Please design the rack that bends the wrist of a powered hand orthosis, worn indoors; 12 a year. Datum is the forearm frame in mm: x toward the hand, y toward the palm, z toward the thumb.

- Pinion: 30 teeth, module 1, 20 degrees, axis at x −63, y −51, teeth from z 0.8 to 10.4.
- Guide on the cuff, x −110 to −50: back wall at y −28.25, channel from z 0.55 to 10.65. Below it is a pocket from y −35 to −28.25, down to z −2.45, closed by a lip on the pinion's side.
- Stop screw: 2.2 mm thick, at x −84, y −31.6, its tip at z 1.05.
- Servo mount: its front bar, behind the arm to the link, ends at x −44.15 and lies between z −21.5 and −2.
- Hand link: a fork 4.9 mm wide inside, on an M3 bolt along z at (3, −44, −21), whose end stands at z −8.45. It leans up to 23 degrees from x toward −y, and up to 18 toward +y.

From this position the rack travels 42.8 mm back and 19.1 mm forward. The pinion pushes with 47 N steadily and 140 N when stalled.

The pinion meets the rack between x −82 and −20 over the whole stroke, so teeth from the tail at −110 to −11 cover it. They are 9.6 mm wide, the pinion's full face. A 3 mm keel under the rack runs in the guide's pocket, where the lip stops it from lifting toward the pinion. A groove in the keel lets the stop screw end the travel 0.3 mm beyond each limit, or 0.17 mm when the pinion presses the rack against the guide's back wall, as the groove's ends are round.

The link lies well below the teeth, so an arm drops from the head to a 4.4 mm tongue, with 0.25 mm on each side in the fork. At stall the arm's root carries 140 N × 21.8 mm. With a section of 9 by 13.5 mm, less a cut corner, that is about 20 MPa. The leaning link adds about 5. The rack's bar is worse off. Where it leaves the guide at x −50, it is 6.25 by 12.6 mm less the stop screw's groove, and the link pulls 25.8 mm below its middle: 140 N × 25.8 mm over 114 mm³ is 32 MPa. Sideways it is worst with the rack 11 mm forward: (57 N × 64 mm − 140 N × 12.4 mm) over 80 mm³ adds 24, and the direct pull 2, so the keel's edge sees about 58 MPa. The steady load gives a third of that in both places.

It is milled from aluminium 6082-T6 and deburred. That yields at about 250 MPa, over four times what the keel's edge sees at stall. Printed solid in PLA, the rack would be overloaded there: PLA bears about 50 MPa along its layers and 30 across them. The price is weight, 33 g instead of 15 g. The stop screw's groove has round ends, as an end mill leaves them. Other inside corners may keep a radius of up to 0.2 mm along the keel, where the guide's lip runs 0.25 mm away, 0.3 mm at the roots of the teeth, 0.5 mm where the keel's underside meets the arm, which stops less than 0.6 mm from the servo mount's bar, and 1 mm elsewhere at the arm. The bolt hole is drilled.

CAD program (CadQuery, mm):

```python
"""Wrist rack, milled from aluminium 6082-T6. In the forearm's frame; only CUFF_AT, WRIST_AT, HAND_LUG and LINK_Z are given in the hand's frame."""

import math
import cadquery as cq

PLAY = 0.25  # between faces that slide
MODULE, PRESSURE, BACKLASH = 1, 20, 0.25
PITCH = math.pi * MODULE
WRIST_TEETH = 30
OVERTRAVEL = 0.3  # from the end of a servo's range to its rack's stop
TAPPING_D = 2.2
LONG_SCREW = 9.5
CUFF_AT = (-12, 40, 58)
WRIST_AT = (20, 36, 58)  # the side hinges lie on the wearer's wrist, 92 mm behind the index knuckle
WRIST_FLEXED, WRIST_STRAIGHT, WRIST_RANGE = 24, 12, 30  # the angle of the hand's frame to the forearm, as worn and with a straight wrist; the range each way
WRIST_SERVO = (-63, -51, -12)  # under the wrist pinion
WRIST_RACK = (-110, 8.5, -28.5, 0.8, 10.4)  # tail, nose, back, underside and top of the teeth
WRIST_HEAD = (-11, -0.5, -37.5, -7)  # x where the teeth end; x of the rear face of the arm to the link; y of its outer face below its step; z of that step
WRIST_STOP = (-84, -31.6)
KEEL, GUIDE_FLOOR = 3, 6  # the rack's keel, which the guide's lip holds, and the wall under it
WRIST_LINK_PIN = (3, -44)
HAND_LUG, LINK_Z = (-9, -21), 37
LINK_EYE_D = 8
LINK_CHEEK = (2.45, 7.45)
BOLT_HOLE = 3.2


def turned(v, angle):
    """A vector turned about z."""
    c, s = math.cos(math.radians(angle)), math.sin(math.radians(angle))
    return cq.Vector(c * v.x - s * v.y, s * v.x + c * v.y, v.z)


HINGE, LUG_PIN = (turned(cq.Vector(at) - cq.Vector(CUFF_AT), WRIST_FLEXED) for at in (WRIST_AT, (*HAND_LUG, LINK_Z)))
WRIST_TURNS = [WRIST_STRAIGHT + side * WRIST_RANGE - WRIST_FLEXED for side in (-1, 1)]
RACK_PIN = cq.Vector(*WRIST_LINK_PIN, LUG_PIN.z)
LINK_LENGTH = (LUG_PIN - RACK_PIN).Length


def wrist_stroke():
    """How far the wrist rack goes from where it stands, to extend and to flex the hand."""
    ends = [HINGE + turned(LUG_PIN - HINGE, turn) for turn in WRIST_TURNS]
    return [p.x - math.sqrt(LINK_LENGTH**2 - (p.y - RACK_PIN.y) ** 2) - RACK_PIN.x for p in ends]


def block(x, y, z):
    """A box between two limits on each axis."""
    return cq.Workplane("XY", origin=(x[0], y[0], z[0])).box(x[1] - x[0], y[1] - y[0], z[1] - z[0], centered=False)


def layer(points, low, high):
    """An outline raised between two heights."""
    return cq.Workplane("XY", origin=(0, 0, low)).polyline(points).close().extrude(high - low)


def strip(a, b, width, low, high):
    """A bar with round ends about a and b, raised between two heights."""
    (ax, ay), (bx, by) = a, b
    length, angle = math.hypot(bx - ax, by - ay), math.degrees(math.atan2(by - ay, bx - ax))
    return (
        cq.Workplane("XY", origin=((ax + bx) / 2, (ay + by) / 2, low))
        .slot2D(length + width, width, angle)
        .extrude(high - low)
    )


def rack_outline(start, end, gap_at, line, back):
    """A rack along x with its pitch line at y = line; the teeth point away from its back, and one gap lies at gap_at."""
    way, lean = math.copysign(MODULE, line - back), math.tan(math.radians(PRESSURE))
    half, root, tip = PITCH / 4 - BACKLASH / 4, line - 1.25 * way, line + way
    foot, crown = half + 1.25 * MODULE * lean, half - MODULE * lean
    first, last = math.ceil((start + foot + 0.2 - gap_at) / PITCH - 0.5), math.floor((end - foot - 0.2 - gap_at) / PITCH - 0.5)
    teeth = [(gap_at + (k + 0.5) * PITCH + dx, y) for k in range(first, last + 1) for dx, y in ((-foot, root), (-crown, tip), (crown, tip), (foot, root))]
    return [(start, back), (start, root), *teeth, (end, root), (end, back)]


tail, nose, back, low, high = WRIST_RACK
line, pin, (drawn, pushed) = WRIST_SERVO[1] + MODULE * WRIST_TEETH / 2, RACK_PIN, wrist_stroke()
neck, heel, top, root = WRIST_HEAD
eye_low, eye_high = pin.z - LINK_CHEEK[0] + PLAY, pin.z + LINK_CHEEK[0] - PLAY
(x, y), room = WRIST_STOP, TAPPING_D / 2 + OVERTRAVEL

head = (
    cq.Workplane("XZ", origin=(0, back, 0))
    .polyline([(neck, low), (nose, low), (nose, low + 2), (heel + 2, high), (neck, high)])
    .close()
    .extrude(back - line + MODULE)
)
bolt_hole = cq.Workplane("XY", origin=(pin.x, pin.y, pin.z - 3)).circle(BOLT_HOLE / 2).extrude(6)
# groove for the stop screw, with round ends for an end mill
groove = strip((x - pushed, y), (x - drawn, y), 2 * room, low - KEEL, low - KEEL + LONG_SCREW - GUIDE_FLOOR + PLAY)

rack = (
    layer(rack_outline(tail, neck, WRIST_SERVO[0], line, back), low, high)
    .union(block((tail, heel), (line + 1.25 * MODULE, back), (low - KEEL, low)))
    .union(head)
    .union(layer([(heel, back), (nose, back), (nose, top), (nose - 4, pin.y + 2), (heel, pin.y + 2)], root, low + 2))
    .union(block((heel, nose), (top, back), (eye_low, root)))
    .union(strip(((heel + nose) / 2, top + 2), (pin.x, pin.y), LINK_EYE_D, eye_low, eye_high))
    .cut(bolt_hole)
    .cut(groove)
)

result = rack
```
